Four lead screws lift the deck of an AGV. Each turns in a bearing pair at its foot, and this piece holds that pair in an aluminium base. 1,200 a year. The datum is the base's top face, on the screw's axis.
- Base: 12 thick, bore 46, four M5 threads on a 68 circle.
- Bearing pair: 35 outside, 22 high, its top face 8 above the datum.
- A steel cap, 82 across, lies on top and is held by the same four screws.
- A locknut of 25 turns directly under the bearings.
- Load: up to 1.6 kN downward, through the bearings' outer rings.
- A turning pulley begins 23 below the datum. The lift table comes down to 36 above it.
- It goes in from above.

The base is only 12 thick and the bearings are 22 high, so the seat needs a body of its own. It is turned from C45: a steel seat keeps its size when bearings are changed.

The 82 flange, 8 thick, lies on the base and spreads the load there. The spigot below it is 45.96 across for the 46 bore and reaches 17 down, 6 short of the pulley. Inside, a 35 seat runs 22 deep from the top, so bearings and flange are nominally level. Each bearing of a pair may be up to 0.25 under its width of 11, though, and the flat cap then clamps the flange alone and leaves the outer rings up to 0.5 of play. Shim rings, 35 outside and 30 inside, must fill the gap measured at assembly, so that the cap clamps both.

The load stands on a lip 3 thick at the bottom of the seat. In shear it sees 1,600 / (π x 35 x 3), about 5 MPa. The lip's 30 bore leaves 2.5 around the locknut. Four 5.5 holes on 68 let the cap's screws through into the base. The spigot is turned first, then held in soft jaws for the seat, so that the two run true.

The part in CadQuery (millimetres):

```python
"""Cartridge. Seat of 35 for a pair of 7202; the load stands on its lip."""

import cadquery as cq

CARTRIDGE_D = 46
CARTRIDGE_FLANGE = (82, 8)
CARTRIDGE_PCD = 68
CLEAR = {3: 3.4, 4: 4.5, 5: 5.5, 6: 6.6, 8: 9, 10: 11}


def half_section(points):
    """The section of a turned piece, from (diameter, z)."""
    return cq.Workplane("XZ").polyline([(d / 2, z) for d, z in points]).close()


d, (flange, top) = CARTRIDGE_D - 0.04, CARTRIDGE_FLANGE
part = (
    half_section([(30, top - 25), (d - 1, top - 25), (d, top - 24.5), (d, 0), (flange, 0), (flange, top), (36, top), (35, top - 0.5), (35, top - 22), (30, top - 22)])
    .revolve(360, (0, 0), (0, 1))
    .faces(">Z")
    .workplane(origin=(0, 0, top))
    .polarArray(CARTRIDGE_PCD / 2, 45, 360, 4)
    .hole(CLEAR[5])
)

result = part
```
